- Sprung pin that locks a sliding tube on a training frame; pulled by hand to release.
- Datum: the mouth of its barrel. Going in from there, the barrel's bore is 10 mm for 21 mm, then 9 mm up to a floor at 31 mm, then a 6.5 mm hole to its end at 34 mm.
- The sliding tube's face is 2 mm outside the mouth. Its wall is 3 mm at most, with 10.5 mm holes.
- The spring is 8.5 mm outside, 6.9 mm inside and 18 mm long as fitted, against the barrel's floor.
- A knob with an M5 insert, 10 mm deep, rests on the barrel's end.
- Load across the pin: 7.9 kN, and it must not wear loose.
- Dry room; 4,000 a year.

The pin works in shear and bending just outside the barrel. At 9.8 mm it runs freely in the 10 mm bore and sees 7,900 / 75 = 105 MPa of shear. The load acts 3.5 mm from the mouth, which bends it at about 300 MPa. C45, turned, hardened and ground, carries that and resists wear in the bore.

The nose reaches 8 mm out. Its last 2 mm taper to find the hole, so the full diameter still passes the whole wall.

The shoulder sits 13 mm inside the mouth, which leaves the spring its 18 mm. Pulled back 8 mm, it meets the step in the bore with the tip level with the mouth, 2 mm clear of the slider. A 6 mm stem runs inside the spring and ends in an M5 thread with an undercut, so the knob screws fully home.

CAD program (CadQuery, mm):

```python
"""Lock plunger."""

import cadquery as cq

# a sprung plunger
d = 9.8
stem = 6
length = 34
floor = 3
reach = 8
fitted_length = 18
STEM_THREAD = 5
STEM_THREAD_L = 10
STEM_RELIEF = (3.8, 2)


def turn(*corners):
    """Revolves a half section about z; corners are (diameter, z)."""
    return (
        cq.Workplane("XZ")
        .polyline([(d / 2, z) for d, z in corners])
        .close()
        .revolve(360, (0, 0, 0), (0, 1, 0))
    )


shoulder = length - floor - fitted_length
root, end = length + STEM_RELIEF[1], length + STEM_THREAD_L

result = turn(
    (0, -reach),
    (d - 3, -reach),
    (d, 2 - reach),
    (d, shoulder),
    (stem, shoulder),
    (stem, length),
    (STEM_RELIEF[0], length),
    (STEM_RELIEF[0], root),
    (STEM_THREAD, root),
    (STEM_THREAD, end - 0.5),
    (STEM_THREAD - 1, end),
    (0, end),
)
```
